This pan closes the underside of a small tracked robot's electronics housing, carries its boards and takes their heat. 250 a year.

Datum: x from the middle, y rearward from the front axle, z up from the housing's rim.

- The rim is 212 wide, y -53 to 100, at least 4 mm broad. M3 threads: (±101, -47.5), (±30, -48), (±30, 95), (±101, 94.5). The seal must pass inside them.
- Boards, with holes 4 mm in from their edges: three of 62 x 40 at (0, 68) and (±63, 68); 88 x 80 at (51, 4); 88 x 42 at (-48, -15).
- Hot spots, 36 x 12: the centres of the three small boards and of the last one, and (68, 21).
- A 36 mm motor along x at y 28 dips 1.1 mm below the rim, from x -100 to -20.
- No more than 10 mm below the rim.
- On each side a gear case stands with its face at x ±106 and reaches down past the pan, which goes up between the two.
- It scrapes over stones under a 15 kg robot. Sealed to IP67.

The pan has to be a lid, a skid and a heat sink in less than 10 mm. I mill it from 7075, 6.5 mm thick below the rim, and hard-anodise it against scraping. Pockets 5 mm deep leave a 1.5 mm floor, backed by a grid of 2 mm ribs, so a stone meets a stiff plate without the weight of a solid one.

Posts rise 3 mm above the rim with M2.5 threads for the boards. Under each hot spot a pedestal rises 2 mm. The 1 mm left under the board is filled by a soft thermal pad 1.2 mm thick.

Where the motor dips, two ribs are cut 2 mm down, which clears it by 0.9. The pocket's wall stands at x -100, level with the motor's end face, and the pan can shift 0.2 on its screws, so a plain wall could run 0.2 into the motor. At y 28 I cut that wall back 0.4 mm, 16 wide at the mouth and 2 deep, with ends rounded for the cutter. That keeps 0.2 clear after the shift, and leaves a land 0.6 thick beside the seal's groove. A groove 2 wide and 1.15 deep holds a 1.5 mm seal cord and runs inside the eight screws. Their heads sit in counterbores 3.5 deep, clear of the ground. The front and rear lower edges are rounded to 4 mm so that they ride over obstacles.

The model, in build123d:

```python
"""Belly pan."""

import functools
import math
from build123d import *

LEFT, RIGHT = SIDES = (1, -1)
NOSE_W = 106
NOSE_FRONT = -53
NOSE_BACK = 100
NOSE_WALL = 4
NOSE_EDGE = 4
NOSE_CORNER = 8.5
BULKHEAD_W, BULKHEAD_U = 100, (-15, 66)
POST_W, POST_U = 94.5, (-40, 89)  # corner posts
BROW_X, BROW_U = (-36, 76), -44  # the housing's front wall is thicker here
CORD_GROOVE = 2
CORD_DEPTH = 1.15
PAN_T = 6.5
PAN_FLOOR = 1.5
PAN_BOSS_H = 3
PAN_PLAY = 0.2
PAN_SINK = 3.5
PAN_RELIEF = 0.4  # from the flipper motor's end face to the pocket's wall
PAN_RIB, PAN_RIBS_X, PAN_RIBS_U = 2, (-63, -31.5, 2, 31.5, 63), (-15, 16, 52)
PAN_SCREWS = [(s * x, y) for s in SIDES for x, y in ((101, -47.5), (30, -48), (30, 95), (101, 94.5))]
PAN_SCREW_BOSS = 5.8
DRIVER, DRIVERS_AT = (62, 40), [(63, 68), (-63, 68), (0, 68)]
POWER, POWER_AT = (88, 80), (51, 4)
COMPUTER, COMPUTER_AT = (88, 42), (-48, -15)
BOARD_INSET, HEAT_PAD = 4, (36, 12)
HEAT_PADS = [*DRIVERS_AT, COMPUTER_AT, (POWER_AT[0] + 17, POWER_AT[1] + 17)]
FLIP_M = 1
FLIP_PINION_Z = 13
FLIP_GEAR_Z = 65
FLIP_MOTOR_ANGLE = -44


def polar(r, angle, centre=(0, 0)):
    return centre[0] + r * math.cos(math.radians(angle)), centre[1] + r * math.sin(math.radians(angle))


def corners(size, at=(0, 0)):
    return [(at[0] + a * (size[0] / 2 - BOARD_INSET), at[1] + b * (size[1] / 2 - BOARD_INSET)) for a in (-1, 1) for b in (-1, 1)]


FLIP_AXIS = polar(FLIP_M * (FLIP_PINION_Z + FLIP_GEAR_Z) / 2, FLIP_MOTOR_ANGLE)
COARSE = {2.5: 0.45, 3: 0.5, 4: 0.7, 5: 0.8, 6: 1, 8: 1.25, 12: 1.5, 16: 1.5, 20: 1.5, 22: 1}  # from M12 on, fine threads
CUT = Mode.SUBTRACT


def half_section(points):
    """A closed (radius, z) outline, to be revolved about Z."""
    return Face(Wire.make_polygon([(r, 0, z) for r, z in points]))


def level(z, down=False):
    """The plane at height z, looking up or down, with X and Y kept."""
    return [Pos(0, 0, z), Rot(180, 0, 0) if down else Pos()]


def sink_holes(face, points, profile):
    """Sinks the revolved (radius, depth) profile at each point of the face."""
    tool = Solid.revolve(half_section([(0, 0), *[(r, -z) for r, z in profile], (0, -profile[-1][1])][:None if profile[-1][0] else -1]), 360, Axis.Z)
    place, turn = face if isinstance(face, list) else (face.location, Pos())
    add([tool.moved(place * Pos(*p) * turn) for p in points], mode=CUT)


def drill_point(d, depth):
    return [(d / 2, depth), (0, depth + d / 2 * math.tan(math.radians(20)))]


def drilled(face, points, d, depth, blind=False, sink=0, bore=None):
    """Plain holes; sink: the diameter of a 90 degree countersink; bore: (diameter, depth) of a counterbore."""
    mouth = [(sink / 2, 0), (d / 2, (sink - d) / 2)] if sink else [(bore[0] / 2, 0), (bore[0] / 2, bore[1]), (d / 2, bore[1])] if bore else [(d / 2, 0)]
    sink_holes(face, points, mouth + (drill_point(d, depth) if blind else [(d / 2, depth)]))


def tapped(face, points, d, depth):
    """Blind threads, with the tap drill running on below them."""
    core = d - COARSE[d]
    sink_holes(face, points, [(d / 2, 0), (d / 2, depth), (core / 2, depth), *drill_point(core, depth + 1.6 * COARSE[d])])


def grown(face, *steps):
    """The outline moved out (+) or in (-) by each step in turn: out and in rounds hollow corners, in and out the others."""
    wire = face.faces()[0].outer_wire()
    for step in steps:
        wire = wire.offset_2d(step)
    face = Face(wire)
    return face if face.normal_at().Z > 0 else -face


def widened(room, step):
    """A pocket's outline moved out, and its islands in."""
    islands = [grown(Face(wire), -step) for wire in room.inner_wires()]
    return grown(room, step).cut(*islands) if islands else grown(room, step)


def flat(points):
    face = Face(Wire.make_polygon(points))
    return face if face.normal_at().Z > 0 else -face


def disc(r, at=(0, 0)):
    return Face(Wire.make_circle(r, Plane((*at, 0))))


def both_sides(points):
    """An outline that is symmetric about the u axis, from its upper half."""
    return [(u, -v) for u, v in points] + points[::-1]


def cord_groove(path):
    return grown(path, CORD_GROOVE / 2) - grown(path, -CORD_GROOVE / 2)


@functools.cache
def nose_room():
    """The housing's hollow in plan."""
    with BuildSketch() as room:
        with Locations((0, (NOSE_FRONT + NOSE_BACK) / 2)):
            Rectangle(2 * (NOSE_W - NOSE_WALL), NOSE_BACK - NOSE_FRONT - 2 * NOSE_WALL)
        for s in SIDES:
            for w, u0, u1 in ((POST_W, -70, POST_U[0]), (POST_W, POST_U[1], 120), (BULKHEAD_W, BULKHEAD_U[0] - 4, BULKHEAD_U[1] + 4)):
                with Locations((s * (w + 15), (u0 + u1) / 2)):
                    RectangleRounded(30, u1 - u0, 4, mode=CUT)
        with Locations((sum(BROW_X) / 2, BROW_U - 10)):
            RectangleRounded(BROW_X[1] - BROW_X[0], 20, 4, mode=CUT)
        with Locations([(x, y + 3) for x, y in PAN_SCREWS if abs(x) < POST_W and y > 0]):
            SlotCenterToCenter(6, 11, rotation=90, mode=CUT)
        with Locations([(x, y) for x, y in PAN_SCREWS if abs(x) < POST_W and y < 0]):  # the seal passes inside these screws
            Circle(PAN_SCREW_BOSS, mode=CUT)
    return grown(room.sketch, -NOSE_CORNER, NOSE_CORNER)


BOARD_SCREWS = [p for size, at in [*[(DRIVER, at) for at in DRIVERS_AT], (POWER, POWER_AT)] for p in corners(size, at)]
COMPUTER_SCREWS = corners(COMPUTER, COMPUTER_AT)

first, *others = [disc(3 + 2.2, p) for p in BOARD_SCREWS + COMPUTER_SCREWS]
posts = [grown(group, -2.2) for group in first.fuse(*others).faces()]
pedestals = [Pos(*p) * grown(flat(both_sides([(way * HEAT_PAD[0] / 2, HEAT_PAD[1] / 2) for way in (-1, 1)])), -2, 2) for p in HEAT_PADS]  # they cool the bridges, the computer and the power transistors
xs, us = (-2 * NOSE_W, *PAN_RIBS_X, 2 * NOSE_W), (2 * NOSE_FRONT, *PAN_RIBS_U, 2 * NOSE_BACK)
cells = [grown(flat([(x0, u0), (x1, u0), (x1, u1), (x0, u1)]), -PAN_RIB / 2) & nose_room() for x0, x1 in zip(xs, xs[1:]) for u0, u1 in zip(us, us[1:])]
with BuildPart() as part:
    with Locations((0, NOSE_FRONT, 0)):
        Box(2 * (NOSE_W - PAN_PLAY), NOSE_BACK - NOSE_FRONT, PAN_T, align=(Align.CENTER, Align.MIN, Align.MAX))
    fillet(part.edges().filter_by(Axis.X).group_by(Axis.Z)[0], NOSE_EDGE)
    rooms = [room for cell in cells for room in grown(cell, -2.2).cut(*[grown(boss, 2.2) for boss in posts + pedestals]).faces() if room.area > 10]
    extrude(Sketch([widened(room, 2.2) for room in rooms]), PAN_FLOOR - PAN_T, dir=(0, 0, 1), mode=CUT)
    with Locations([(x, FLIP_AXIS[0]) for x in PAN_RIBS_X if x < 0]):  # room for the flipper motor
        Box(3 * PAN_RIB, 18, 4, mode=CUT)
    with BuildSketch():  # room for the motor's end; rounded for the cutter, it opens 16 wide in the pocket's wall
        with Locations((3 * PAN_RIB / 2 - BULKHEAD_W - PAN_RELIEF, FLIP_AXIS[0])):
            RectangleRounded(3 * PAN_RIB, 18, 2.2)
    extrude(amount=-2, mode=CUT)
    extrude(cord_groove(grown(nose_room(), NOSE_WALL / 2)), -CORD_DEPTH, mode=CUT)
    extrude(Sketch(posts), PAN_BOSS_H, dir=(0, 0, 1))
    extrude(Sketch(pedestals), PAN_BOSS_H - 1, dir=(0, 0, 1))
    tapped(level(PAN_BOSS_H), BOARD_SCREWS + COMPUTER_SCREWS, 2.5, 5.8)
    drilled(level(-PAN_T, down=True), PAN_SCREWS, 3.4, PAN_T, bore=(6, PAN_SINK))

result = part.part
```
